A gripper's cylinder, 33 mm in bore and 51.5 mm outside, needs its rear end closed against 6.5 bar, in a part that also forms the mounting face. With heights from that face, the cylinder starts at 15 mm, and a moving piston cup of 29 mm diameter comes down to 3.5 mm and its wider rim to 17.4 mm; a 1.5 mm rubber gasket, 34 to 38.4 mm in diameter with 8 mm ears at 280° and 322° on a 41 mm circle, lies in the joint, where 2 mm air channels arrive at 282° and 322°. The user's plate brings M3 screws at 60, 180 and 300° on a 45 mm circle, 3 mm dowels at 30° and 210° on a 46 mm circle and air at 278° and 322° on the 41 mm circle, the housing has nine M3 threads at 16, 44, 81, 120, 159, 196, 224, 256 and 344° on a 43.5 mm circle and a 2.5 mm pin at 140°, radius 22.5 mm, and 1,000 caps are needed yearly. Switch cables run along the outside at 0 and 240°, in 11 mm grooves centred 28.7 mm from the axis. M3 plugs, 3 mm long, shut the air holes in the mounting face when they are not used, and a spring, loaded to 130 N even with the gripper closed, presses the piston toward the cap.

The cap is a pressure cover and a locating face at once, so I turn and mill it from 7075-T6 bar and anodise it.

A 30 mm bore clears the piston cup by 0.5 mm all round. The floor is 2.8 mm thick, and 2.7 mm under the engraving. At 6.5 bar it bends to about 0.75 × 0.65 × 15² / 2.7² = 15 MPa, which is little for this alloy.

A 2 mm spigot of 32.9 mm centres the cap in the cylinder and ends 0.4 mm below the piston's rim. The pin hole then only sets the angle, so no second pin has to match.

The gasket lies in a groove 1.15 mm deep, which limits its squeeze to 23% while metal meets metal outside it. A notch 4.2 mm wide joins the opening channel and the face port and leads both under the piston.

The screw heads sink 0.15 mm below the mounting face. Its middle is relieved by 0.2 mm, so the plate bears on the outer ring, and it carries a warning of the loaded spring.

The part in CadQuery (millimetres):

```python
"""Spring cap."""

import math
import cadquery as cq

BODY_D = 51.5
BODY_R = BODY_D / 2
MOUNT_ANGLES = (60, 180, 300)
CLAMP_ANGLES = (0, 240)
EDGE = 0.3  # broken edges and lead-ins
SEAM_EDGE = 0.15
PITCH = {2: 0.4, 3: 0.5, 5: 0.8}  # ISO 261, coarse
DRILL_POINT = 140
MOUNT_PCD = 45
M3_CLEAR = 3.4
DOWEL_D, DOWEL_PCD, DOWEL_ANGLES = 3, 46, (30, 210)
PIN_D, PIN_L, PIN_R, PIN_ANGLE = 2.5, 10, 22.5, 140
PIN_SEAT_DEPTH = PIN_L / 2
PIN_HOLE_D, PIN_HOLE_DEPTH = PIN_D + 0.03, PIN_L - PIN_SEAT_DEPTH + 0.5  # slides into the cap
REAM_STOCK, REAM_RUN_OUT = 0.2, 1  # a reamed hole is drilled so much smaller and deeper
DIRECT_PCD, DIRECT_OPEN_ANGLE, DIRECT_CLOSE_ANGLE = 41, 278, 322
DIRECT_ANGLES = (DIRECT_OPEN_ANGLE, DIRECT_CLOSE_ANGLE)
DIRECT_DEPTH = 4.5
OPEN_CHANNEL_ANGLE = 282
NOTCH_ANGLE = (DIRECT_OPEN_ANGLE + OPEN_CHANNEL_ANGLE) / 2
NOTCH_W, NOTCH_DEPTH = 4.2, 3.5  # leads both opening ports under the piston
CAP_H, CAP_EDGE = 15, 0.4
CAP_BORE, CAP_FLOOR = 30, 3
SPIGOT_H, SPIGOT_PLAY = 2, 0.1  # centres the cap in the cylinder; the two coats take 0.04 of the play
CAP_SCREW_PCD = 43.5
CAP_SCREW_ANGLES = (16, 44, 81, 120, 159, 196, 224, 256, 344)
CAP_SINK_D = 6.7  # the heads lie 0.15 under the mounting face
RELIEF_D, RELIEF_DEPTH = 31, 0.2
GASKET_GROOVE_DEPTH = 1.15
GASKET_GROOVE_ID, GASKET_GROOVE_OD, GASKET_POCKET_D = 33.6, 40.8, 9  # filled to 81%
GASKET_EAR_ANGLES, GASKET_CORNER = (NOTCH_ANGLE, DIRECT_CLOSE_ANGLE), 1
SIGN_ANGLE, SIGN_DEPTH = 120, 0.1
SIGN_LINE = 0.8
SIGN = (
    ((10, 0), (-9.6, 11.3), (-9.6, -11.3), (10, 0)),
    ((-8.2, -5.3), (-8.2, 5.3)),
    ((-1.2, -5.3), (-1.2, 5.3)),
    tuple((-8.2 + k, 3.6 * (-1) ** k) for k in range(8)),
    *[((-6.7, y), (-2.7, y)) for y in (6, -6)],
    *[((x + back, y + 0.7), (x, y), (x + back, y - 0.7)) for y in (6, -6) for x, back in ((-6.7, 0.7), (-2.7, -0.7))],
    ((2.6, 0), (7.4, 0)),
    ((0.6, 0), (1, 0)),
)
BORE_D = 33
SENSOR_R = 28.7
CABLE_GROOVE_D = 11


def polar(r, angle):
    """The point r out along that angle."""
    return r * math.cos(math.radians(angle)), r * math.sin(math.radians(angle))


def on_circle(pcd, angles):
    return [polar(pcd / 2, angle) for angle in angles]


def from_below(pcd, angles):
    """The same points on the mounting face's workplane, where y is reversed."""
    return [(x, -y) for x, y in on_circle(pcd, angles)]


def point_length(d):
    return d / 2 / math.tan(math.radians(DRILL_POINT / 2))


def reamed_for_pin(d, depth):
    """A blind hole for the dowel pin, with its lead-in and the drill's point."""
    sink_r = PIN_D / 2 + EDGE
    drill_d = PIN_D - REAM_STOCK
    drill_depth = depth + REAM_RUN_OUT
    return (
        cq.Workplane("XZ")
        .polyline([
            (0, 0),
            (sink_r, 0),
            (d / 2, d / 2 - sink_r),
            (d / 2, -depth),
            (drill_d / 2, -depth),
            (drill_d / 2, -drill_depth),
            (0, -drill_depth - point_length(drill_d)),
        ])
        .close()
        .revolve(360, (0, 0), (0, 1))
    )


# The cup, with a spigot that centres it in the cylinder
spigot_d = BORE_D - SPIGOT_PLAY
cap = (
    cq.Workplane("XY")
    .circle(BODY_R)
    .extrude(CAP_H)
    .faces("<Z")
    .chamfer(CAP_EDGE)
    .faces(">Z")
    .chamfer(SEAM_EDGE)
    .union(cq.Workplane("XY").circle(spigot_d / 2).extrude(CAP_H + SPIGOT_H))
    .cut(cq.Workplane("XY", origin=(0, 0, CAP_FLOOR)).circle(CAP_BORE / 2).extrude(CAP_H))
    .faces(">Z")
    .chamfer(EDGE)
)

# Gasket groove and air notch
groove_plane = cq.Workplane("XY", origin=(0, 0, CAP_H - GASKET_GROOVE_DEPTH))
groove = (
    groove_plane
    .circle(GASKET_GROOVE_OD / 2)
    .extrude(GASKET_GROOVE_DEPTH)
    .pushPoints(on_circle(DIRECT_PCD, GASKET_EAR_ANGLES))
    .circle(GASKET_POCKET_D / 2)
    .extrude(GASKET_GROOVE_DEPTH)
    .edges("|Z")
    .filter(
        lambda e: e.Center().y < -1
        and abs(math.hypot(e.Center().x, e.Center().y) - GASKET_GROOVE_OD / 2) < 0.001
    )
    .fillet(GASKET_CORNER)
    .cut(cq.Workplane("XY").circle(GASKET_GROOVE_ID / 2).extrude(2 * CAP_H))
)
notch = (
    cq.Workplane("XY", origin=(0, 0, CAP_H - NOTCH_DEPTH))
    .center(*polar(CAP_BORE / 2, NOTCH_ANGLE))
    .slot2D(DIRECT_PCD - CAP_BORE + NOTCH_W, NOTCH_W, NOTCH_ANGLE)
    .extrude(CAP_H)
)
cap = cap.cut(groove).cut(notch)

# Hole for the dowel pin, outside the gasket
cap = cap.cut(reamed_for_pin(PIN_HOLE_D, PIN_HOLE_DEPTH).translate((*polar(PIN_R, PIN_ANGLE), CAP_H)))

# Grooves for the switches' cables
cap = cap.cut(
    cq.Workplane("XY")
    .pushPoints(on_circle(2 * SENSOR_R, CLAMP_ANGLES))
    .circle(CABLE_GROOVE_D / 2)
    .extrude(CAP_H)
)

# Holes in the mounting face
cap = (
    cap.faces("<Z")
    .workplane(origin=(0, 0, 0))
    .pushPoints(from_below(MOUNT_PCD, MOUNT_ANGLES))
    .cskHole(M3_CLEAR, M3_CLEAR + 2 * EDGE, 90)
    .pushPoints(from_below(CAP_SCREW_PCD, CAP_SCREW_ANGLES))
    .cskHole(M3_CLEAR, CAP_SINK_D, 90)
    .pushPoints(from_below(DOWEL_PCD, DOWEL_ANGLES))
    .cskHole(DOWEL_D, DOWEL_D + 2 * EDGE, 90)
    .pushPoints(from_below(DIRECT_PCD, DIRECT_ANGLES))
    .hole(3 - PITCH[3])
    .pushPoints(from_below(DIRECT_PCD, DIRECT_ANGLES))
    .cskHole(3, 3 + EDGE, 90, DIRECT_DEPTH)
)

# Lead-ins of the dowel holes on the cylinder's side
cap = (
    cap.edges("%CIRCLE")
    .filter(lambda e: abs(e.radius() - DOWEL_D / 2) < 0.001 and abs(e.Center().z - CAP_H) < 0.001)
    .chamfer(EDGE)
)

# Relieved middle, with the engraved warning
cap = cap.cut(cq.Workplane("XY").circle(RELIEF_D / 2).extrude(RELIEF_DEPTH))
sign = cq.Sketch()
for line in SIGN:
    for (x0, y0), (x1, y1) in zip(line, line[1:]):
        length = math.hypot(x1 - x0, y1 - y0)
        angle = math.degrees(math.atan2(y1 - y0, x1 - x0))
        sign = sign.push([((x0 + x1) / 2, (y0 + y1) / 2)]).slot(length, SIGN_LINE, angle)
sign = sign.reset().clean()
cap = cap.cut(
    cq.Workplane("XY", origin=(0, 0, RELIEF_DEPTH))
    .transformed(rotate=(0, 0, SIGN_ANGLE))
    .placeSketch(sign)
    .extrude(SIGN_DEPTH)
)

result = cap
```
